Four of these carry a fan's motor and wheel behind a wall plate. Each starts square on a steel foot and ends square on a steel tab of the motor carrier; both joints are welded.

Take the centre of the foot's face as datum. The centre of the tab's face is 348.6 mm behind it and 106.8 mm nearer the fan axis. The strut must arrive there heading inward and 30° forward. The foot is 288 mm from the fan axis, and the wheel turns at 227.5 mm radius. Nothing may reach more than 430 mm behind the foot.

The four share 22 kg, hung with the fan axis horizontal. The wheel runs 2.6 mm from a fixed ring, so allow at most 1 mm of sag. It turns at up to 2,750 rpm; the drive ramps through 1,300 to 1,800 rpm and never stays there. The struts stand in the outlet air, so keep them slim. Yearly need: 16,000.

Each strut takes 22 × 9.81 / 4 = 54 N across its free end. A round tube is slim in the air and equally stiff whichever way the weight acts. I take mild steel, 20 mm with a 4 mm wall. As a plain cantilever it sags 54 × 349³ / (3 × 210,000 × 6,836) = 0.5 mm, with 28 MPa at the foot. A 2 mm wall would sag half as much again.

The fan must not run at the speed at which its bracket sways. From the sag, that is √(9.81 / 0.00053) / 2π = 22 Hz, or 1,300 rpm. The carrier ties the four ends together and raises it to about 26 Hz, or 1,560 rpm, inside the band that the drive skips. The tube relies on that skip: a fan held at this speed could shake its wheel against the ring.

The two given directions differ by 120°, so one bend joins them. Its 40 mm radius is twice the tube's diameter, which a tube bender can form. Straight lengths of 341 mm and 54 mm remain on either side, and both ends are cut square for welding.

The bend's back reaches 391 mm behind the foot, inside the limit. The leg runs parallel to the fan axis, 50 mm clear of the wheel. The strut is coated after welding.

The part in OpenSCAD (millimetres):

```openscad
// Strut.

$fn = 192;

STRUT_D = 20;
STRUT_WALL = 4;
STRUT_LEG = 341;
STRUT_BEND = 40;
STRUT_ANGLE = 120;
STRUT_ARM = 54;

eps = 0.01;

// Round bar along the strut's centre line, longer by over at both ends
module bar(r, over = 0) {
    // leg
    translate([0, 0, -over])
        cylinder(r = r, h = STRUT_LEG + over + eps);

    translate([-STRUT_BEND, 0, STRUT_LEG]) {
        // bend
        rotate([90, 0, 0])
            rotate_extrude(angle = STRUT_ANGLE)
                translate([STRUT_BEND, 0])
                    circle(r);

        // arm
        rotate([0, -STRUT_ANGLE, 0])
            translate([STRUT_BEND, 0, -eps])
                cylinder(r = r, h = STRUT_ARM + over + eps);
    }
}

difference() {
    bar(STRUT_D / 2);
    bar(STRUT_D / 2 - STRUT_WALL, over = 1);
}
```
